- Small fairing on the underside of a drone's tail. It keeps the air flow and stray grass off a servo arm that sticks out.
- Datum: the control surface's hinge line, in the tail's middle plane, in line with the arm.
- Arm: pivot 60 mm ahead of the datum, pointing down, 28 mm to the pushrod's pin, end radius 5 mm, swinging 25° each way. With its pin it needs up to 7.3 mm to either side, depending on the side of the tail.
- The pushrod runs straight aft from the arm.
- It sits on a removable lid whose face is 24 mm below the datum at 140 mm ahead, and 21 mm below at 48 mm ahead.
- Air speed 130 km/h; no other load.
- 120 a year, two per aircraft.

Nothing pushes on this part but air, so it can be a thin shell. With 120 a year and a curved seat, PA12 powder printing beats paying for a mould. The wall is 1.3 mm at the sides and 1.5 mm at the bottom.

It is a half teardrop, 92 mm long and 30 mm wide. The nose rises from almost flush with the lid at 140 mm ahead to its full depth, 41 mm below the datum. The arm's end reaches 33 mm down. That leaves about 6 mm at the middle of the shell and nearly 3 mm straight below the arm's outer edge, where the shell curves up. The shortest way from that edge to the shell is 1.8 mm, so the arm still swings free.

The rear is left open at 48 mm ahead, because the pushrod leaves there and moves up and down with the arm. At full swing aft the arm's end stands 5 mm out of the opening: the hood still shields it from ahead, but not from the side, where grass can reach it. So the hood as drawn is too short: it must run on to 40 mm ahead, 3 mm past the arm's end. The lid has room for that, as it ends at 24 mm ahead.

The top edge is cut to the lid's curve with 0.1 mm for glue. Hood and lid then come off together when the servo needs work. The shape is symmetric, with room for the arm on either side, so one part fits both halves of the tail.

CAD program (build123d, mm):

```python
"""Servo hood."""

import math
from bisect import bisect
from functools import cache
from itertools import accumulate
from build123d import *

BOND = 0.09  # half the glue line between two half shells
GLUE = 0.1
PLY_MID = 4
LID = 1.6
LID_GAP = 0.06
WEDGE = 8.4
FLAP_BAY = 468
FLAP_CHORD = 88
FLAP_MID = 24
FLAP_END = 8
FLAP_SPAN = FLAP_MID + 2 * (FLAP_BAY + FLAP_END) + 1
FLAP_FLOAT = 3  # at each end; the middle hinge locates the surface, and 50 K lengthen either half by 1.8
FLAP_PITCH = FLAP_SPAN + 2 * FLAP_FLOAT + PLY_MID  # between the middles of the ribs that carry it
TAIL_SLOPE = 46
TAIL_TE = 2620
ELBOW_R = 110
ELBOW_LEG = ELBOW_R * math.tan(math.radians(TAIL_SLOPE / 2))
TOP_SECTION, ROOT_SECTION = (2295, TAIL_TE, 21, 21, WEDGE, WEDGE), (2185, TAIL_TE, 24, 24, WEDGE, WEDGE)
TAIL = [(ELBOW_LEG, *TOP_SECTION), (ELBOW_LEG + FLAP_PITCH, *ROOT_SECTION)]
RUDDER_X, HINGE_Y = ELBOW_LEG + FLAP_PITCH / 2, TAIL_TE - FLAP_CHORD


def sin(angle):
    return math.sin(math.radians(angle))


def cos(angle):
    return math.cos(math.radians(angle))


def between(rows, x):
    """The row at x, on straight lines between the rows."""
    k = min(max(bisect([r[0] for r in rows], x), 1), len(rows) - 1)
    a, b = rows[k - 1], rows[k]
    return tuple(p + (q - p) * (x - a[0]) / (b[0] - a[0]) for p, q in zip(a, b))


def even(rows, count):
    """Rows at even steps, on curves that pass through the given ones and never overshoot them."""
    steps = [math.hypot(b[0] - a[0], max(abs(v - u) for u, v in zip(a[1:], b[1:]))) for a, b in zip(rows, rows[1:])]
    rates = [[(v - u) / h for u, v in zip(a, b)] for a, b, h in zip(rows, rows[1:], steps)]
    slopes = [rates[0], *([2 * p * q / (p + q) if p * q > 0 else 0 for p, q in zip(a, b)] for a, b in zip(rates, rates[1:])), rates[-1]]
    run, out = [0, *accumulate(steps)], []
    for i in range(count):
        s = i * run[-1] / (count - 1)
        k = min(bisect(run, s), len(steps)) - 1
        t, h = (s - run[k]) / steps[k], steps[k]
        out.append(tuple((1 + 2 * t) * (1 - t) ** 2 * a + t * (1 - t) ** 2 * h * p + t * t * (3 - 2 * t) * b + t * t * (t - 1) * h * q
                         for a, b, p, q in zip(rows[k], rows[k + 1], slopes[k], slopes[k + 1])))
    return out


def inside(rows, wall):
    """The rows (y, sizes across) that lie one wall further in; a closed nose moves back by the wall."""
    out = []
    for k, row in enumerate(rows):
        a, b = rows[max(k - 1, 0)], rows[min(k + 1, len(rows) - 1)]
        slopes = [(v - u) / (b[0] - a[0]) for u, v in zip(a[1:], b[1:])]
        steep = max(sum(slopes) / len(slopes), 0)
        back = wall * steep / math.hypot(1, steep)
        out.append((row[0] + back, *(size - wall * math.hypot(1, s) + s * back for size, s in zip(row[1:], slopes))))
    return out


@cache
def unit_arch(fullness, lean):
    turns = [k * 180 / 400 for k in range(401)]
    rise = [abs(sin(t)) ** (2 / fullness) if 0 < t < 180 else 0 for t in turns]
    fine = [((1 - lean * r) * math.copysign(abs(cos(t)) ** (2 / fullness), cos(t)), r) for t, r in zip(turns, rise)]
    run = [0, *accumulate(math.dist(a, b) for a, b in zip(fine, fine[1:]))]
    return [between([(s, *p) for s, p in zip(run, fine)], run[-1] * k / 12)[1:] for k in range(13)], run[-1] / 12


def arch(y, half, high, fullness=2, lean=0):
    """Half a section across Y, from +x over the crown (or under the keel) to -x."""
    points, step = unit_arch(fullness, lean)
    ways = [Vector(-lean * half, 0, way * high) * step for way in (1, -1)]
    return Edge.make_spline([Vector(half * u, y, high * v) for u, v in points], ways, parameters=list(range(13)), scale=False)


def closed(*edges):
    """The wire of these edges, with straight lines across the gaps between them."""
    links = [Edge.make_line(a @ 1, b @ 0) for a, b in zip(edges, edges[1:] + edges[:1]) if (a @ 1 - b @ 0).length > 1e-6]
    return Wire([*edges, *links])


def surface(le, te, high, angle, wall, short=0):
    """One side of an aerofoil in the XY plane, X along the chord; high is negative for the underside."""
    side, chord, slope = math.copysign(1, high), te - le, math.tan(math.radians(angle))
    top, crest, knee = abs(high) - wall, le + 0.3 * chord, te - min(110, 0.38 * chord)
    level = lambda y: (te - y) * slope - wall / cos(angle)
    end, run = te - (short or wall / sin(angle)), knee - crest
    at = lambda y, z: Vector(y, side * z)
    return [Edge.make_bezier(at(le + wall, 0), at(le + wall, 0.55 * top), at(le + 0.12 * chord + wall / 2, top), at(crest, top)),
            Edge.make_bezier(at(crest, top), at(crest + 0.4 * run, top), at(knee - 0.3 * run, level(knee - 0.3 * run)), at(knee, level(knee))),
            Edge.make_line(at(knee, level(knee)), at(end, level(end)))]


def aerofoil(section, wall, blunt):
    """The closed outline one wall inside the section; it ends where it is blunt thick."""
    le, te, high, deep, up, low = section
    short = (wall / cos(up) + wall / cos(low) + blunt) / (math.tan(math.radians(up)) + math.tan(math.radians(low)))
    upper, lower = surface(le, te, high, up, wall, short), surface(le, te, -deep, low, wall, short)
    return Wire([*upper, Edge.make_line(upper[2] @ 1, lower[2] @ 1), *lower[::-1]])


def panel_core(section, x0, x1, wall, blunt):
    return Solid.extrude(Face(Plane.YZ.offset(x0) * aerofoil(section, wall, blunt)), (x1 - x0, 0, 0))


def section_at(rows, x):
    return between(rows, x)[1:]


@cache
def make_servo_hood():
    """About the middle of the hinge line, on a ruddervator's lid."""
    rows = [(-140, 4, 14), (-118, 11, 21), (-90, 16, 28), (-70, 16, 29), (-48, 16, 29)]
    shape = lambda rows: Solid.make_loft([closed(arch(y, half, -deep)) for y, half, deep in rows]).translate((0, 0, -12))
    with BuildPart() as part:
        add(shape(even(rows, 10)))
        add(shape(inside(even(rows, 10), 1.3)).translate((0, 0.2, 0.2)), mode=Mode.SUBTRACT)
        add(panel_core(section_at(TAIL, RUDDER_X + 16), -30, 30, -BOND - LID_GAP - LID - GLUE, 1).translate((0, -HINGE_Y, 0)), mode=Mode.SUBTRACT)
    return part.part


result = make_servo_hood()
```
